The side supports of a mitre saw slide on 10 mm steel rods, and this hand knob turns the M5 × 20 hexagon bolt that presses on a rod and holds it. Measured from the underside of the bolt's head (8 mm across flats, 3.5 mm high), the shank points down into a threaded boss whose top lies 8.5 mm lower when the bolt is tight; upright walls stand about 12 mm from the bolt's axis on two sides, so fingers reach it from above. At a 60° mitre the turntable's arm swings to within 3 mm of the bolt's axis, with its underside 0.5 mm above the underside of the bolt's head. The knob must clear that arm, pass on 0.4 N m of finger torque and never come off the bolt, in dust and at −10 to 40 °C, and 40,000 are needed a year.

The torque has to get into a small hexagon, so I mould the knob round the bolt's head in glass-filled nylon. No fit can then work loose. A diameter of 16 mm leaves about 4 mm to either wall, and six shallow grooves give the fingertips a hold. They leave about 2.4 mm of nylon outside the hexagon's corners.

The nylon reaches 3.5 mm above the head and 3 mm below it. The hole below is 6 mm wide, smaller than the 8 mm hexagon, so the head cannot pull out, and the thread stays free of plastic.

On an M5 × 20 bolt the knob would not clear the arm: its top would stand 6.5 mm above the arm's underside and its rim 5 mm inside the arm's path, so the saw would stop at about 59° instead of 60°. I therefore mould it round an M5 × 12 bolt, which sets it 8 mm lower, and when tight it passes 1.5 mm under the arm. On the boss of the brief it would then bottom 2.5 mm before the bolt does, so I ask the designer of the saw's base to make the boss 4 mm lower, which leaves it 7 mm of thread. When the bolt is tight the knob then stands 1.5 mm above the boss, so it never bottoms before the bolt does.

With 0.4 N m, the bolt presses on the rod with about 0.4 / (0.2 × 0.005) = 400 N.

CAD program (CadQuery, mm):

```python
"""Round knob. Moulded over the head of an M5 x 12 bolt, short so that the arm passes above."""

import math
import cadquery as cq

DRAFT = 1

# across flats, height
across, high = 8, 3.5

body = (
    cq.Workplane("XY", origin=(0, 0, -3))
    .circle(8)
    .extrude(10, taper=DRAFT)
    .faces(">Z")
    .edges()
    .fillet(2)
)

# finger scallops, narrowing downwards
scallops = (
    cq.Workplane(cq.Plane(origin=(0, 0, 8), xDir=(1, 0, 0), normal=(0, 0, -1)))
    .polarArray(9.5, 0, 360, 6)
    .circle(5 / 2)
    .extrude(11, taper=DRAFT)
)

# clearance around the bolt's shank
pocket = cq.Workplane("XY", origin=(0, 0, -3)).circle(3).extrude(3, taper=DRAFT)

# seat of the moulded-in hexagon head
head = cq.Workplane("XY").polygon(6, 2 * across / math.sqrt(3)).extrude(high)

result = body.cut(scallops).cut(pocket).cut(head)
```
